This is the upper cover of the battery pod under a rescue drone, 60 a year, in red, out in the rain. Its datum is the middle of the seam, x to starboard, y forward, z up. The lower cover's outline there is 215 x 308 mm with 24 mm corners.

Four metal posts with 7 mm spigots rise at x = ±78, y = -103 and 129; their shoulders lie at z = 36 and their ends at z = 38, and they take all clamping. Three leads with grommets for 10 mm holes leave upward at y = 131, x = -52, -26 and 0. A battery cage inside reaches x = -96.5 and z = 33.2 round the packs. Its door frame, from x = 95, rises to z = 35.4, and its rim runs behind the walls up to z = 8; both follow the cover 0.3 mm inside a 2 mm wall. A door, 195.4 mm long about y = 27.5, fills everything beyond x = 98. At each end a 2.2 mm screw enters a boss at z = 12.

The cover only keeps weather off, since the posts carry the load. At 60 a year a thermoformed shell fits: one simple tool, then routing. I use 2 mm ASA, which stands up to sunlight, and paint it red. The cover has about 1.5 times the area of its outline, so the sheet thins to some 1.4 mm on average, least at the corners, and not the even 2 mm drawn. That will do against weather. The tool must be hollow, so that it sets the outside and a thinner wall only adds room inside.

The roof lies 38 mm above the seam, so its wall, 2 mm at most, sits between post shoulder and spigot end and is not squeezed. That leaves 2.8 mm over the cage round the packs, but only 0.3 mm over its door frame. The walls lean 3° to release from the tool, and the roof's edge has a 14 mm radius, which helps the sheet to draw and still clears the cage's corner.

The posts' holes are 7.5 mm, for easy fitting. The door's notch is routed through wall and roof edge together, so the packs can come straight out. The end screws' 2.5 mm holes are drilled square to the leaning walls.

The part in build123d (millimetres):

```python
"""Pod top."""

import math
from build123d import *

MINUS_AT = (-52, 72)
PLUS_AT = (-26, 72)
PAYLOAD_AT = (0, 72)
RAIL_X = 78
POD_W, POD_L, POD_R, POD_Y, POD_DRAFT = 215, 308, 24, -59, 3
POD_TOP_H = 38
POD_TOP_EDGE = 14
POD_WALL = 2
POD_SCREW_Z = (12, -8)
POD_SCREW_HOLE = 2.5
POD_POST_Y = (-162, 70)
POD_POST_HOLE = 7.5
GROMMET_HOLE = 10
BAY_Y = -31.5
DOOR_X = 98
DOOR_L = 196
DOOR_CORNER = 6
UP = (Align.CENTER, Align.CENTER, Align.MIN)
FLIP = Rot(180, 0, 0)
GLANDS = [MINUS_AT, PLUS_AT]
POD_POSTS = [(s * RAIL_X, y) for y in POD_POST_Y for s in (-1, 1)]


def rod(at, d, length, mode=Mode.ADD):
    """A round boss, or a hole, from the place given along its z."""
    with Locations(at):
        Cylinder(d / 2, length, align=UP, mode=mode)


def rounded(width, length, corner):
    with BuildSketch() as outline:
        RectangleRounded(width, length, corner)
    return outline.sketch


def pod_skin(height, edge, inset=0.0):
    """Half of the pod, dome up, from its seam."""
    with BuildPart() as skin:
        with BuildSketch():
            RectangleRounded(POD_W - 2 * inset, POD_L - 2 * inset, POD_R - inset)
        extrude(amount=height - inset, taper=POD_DRAFT)
        fillet(skin.faces().sort_by(Axis.Z)[-1].edges(), edge - inset)
    return skin.part


def pod_screw(end, z):
    """Where a link screw enters the pod's leaning end wall, z above or below the seam."""
    return Rot(0, 0, 90 - 90 * end) * Pos(0, POD_L / 2 - abs(z) * math.tan(math.radians(POD_DRAFT)), z) * Rot(math.copysign(POD_DRAFT, z) - 90, 0, 0)


POD_TOP_HOLES = [(at, POD_POST_HOLE) for at in POD_POSTS] + [(at, GROMMET_HOLE) for at in (*GLANDS, PAYLOAD_AT)]


def doorway(side=1, play=0.0):
    """The door's notch in the pod, seen from above."""
    return Pos(side * (DOOR_X + 10), BAY_Y - POD_Y) * rounded(20, DOOR_L - 2 * play, DOOR_CORNER)


height = POD_TOP_H
edge = POD_TOP_EDGE
holes = POD_TOP_HOLES
screw_z = POD_SCREW_Z[0]
door_side = 1

with BuildPart() as half:
    add(pod_skin(height, edge))
    add(pod_skin(height, edge, POD_WALL), mode=Mode.SUBTRACT)
    extrude(doorway(door_side), height, mode=Mode.SUBTRACT)
    for (x, y), d in holes:
        rod(Pos(x, y - POD_Y, height) * FLIP, d, 2 * POD_WALL, Mode.SUBTRACT)
    for end in (-1, 1):
        rod(pod_screw(end, screw_z) * Pos(0, 0, -2 * POD_WALL), POD_SCREW_HOLE, 3 * POD_WALL, Mode.SUBTRACT)

result = half.part
```
